Two identical members run along the belly floor of a drone, either side of the centreline. They spread the nose leg's landing load into the frames and hold the payload. Distances are forward from the rear bulkhead's front face.

- Frames, 3 mm thick, cross at 85.5 and 320.5 mm and can be notched to suit.
- Two channels, each 36 mm long, join the pair at 254.5 and 346.5 mm. Their flanges are bonded to the members' inner sides.
- In a hard landing the front channel pushes each member up with 1,320 N, and the rear one pulls it down with 770 N.
- Payload: M5 screws from below at 20.5 and 70.5 mm, 4.5 kg on four screws.
- A gas cylinder overhead leaves 25.8 mm above the floor at its lowest.
- Need: 200 a year, light and cheap.

Bending between the two frames settles the section. The loads leave 361 N at the rear frame, and the moment peaks at the rear channel: 361 N x 169 mm = 61 N m. A 12 x 20 mm box tube with 1 mm walls has 314 mm³, so it sees 194 MPa. 6061-T6 yields at about 240 MPa, which is enough for a rare landing but no more.

The tube stands on its narrow side. That gives height for bending and flat sides for bonding the channels, and it stays under the cylinder.

It is 366.4 mm long, from just clear of the bulkhead to just past the front channel. Sawing stock tube needs no tooling.

Two 7 mm holes in the lower wall take M5 rivet nuts, since a 1 mm wall is too thin to thread. Both lie behind the rear frame, away from the highest moment.

The model, in FreeCAD:

```python
"""Rail. Keel longeron; it takes the nose leg's load and the payload's to the frames: 1100 N on the nose foot gives 190 MPa.

x runs forward from the tube's rear end, 0.1 mm ahead of the bulkhead's front face; y and z are 0 at the section's middle, with z up.
FIREWALL_X, RAIL_X and PAYLOAD_X are stations in the aircraft, where that face is at 119.5."""

import FreeCAD as App
import Part
from FreeCAD import Vector

GLUE = 0.1
PLY = 3
FIREWALL_X = 118
WALL_FRONT = FIREWALL_X + PLY / 2
RAIL, RAIL_X = (12, 20), (WALL_FRONT + GLUE, 486)
PAYLOAD_X = (140, 190)
RIVET_NUT_D = 7


def bar(width, height):
    return Part.makeBox(RAIL_X[1] - RAIL_X[0], width, height, Vector(0, -width / 2, -height / 2))


rail = bar(*RAIL).cut(bar(RAIL[0] - 2, RAIL[1] - 2))
for x in PAYLOAD_X:
    rail = rail.cut(Part.makeCylinder(RIVET_NUT_D / 2, RAIL[1], Vector(x - RAIL_X[0], 0, -RAIL[1])))

result = rail
Part.show(result)
```
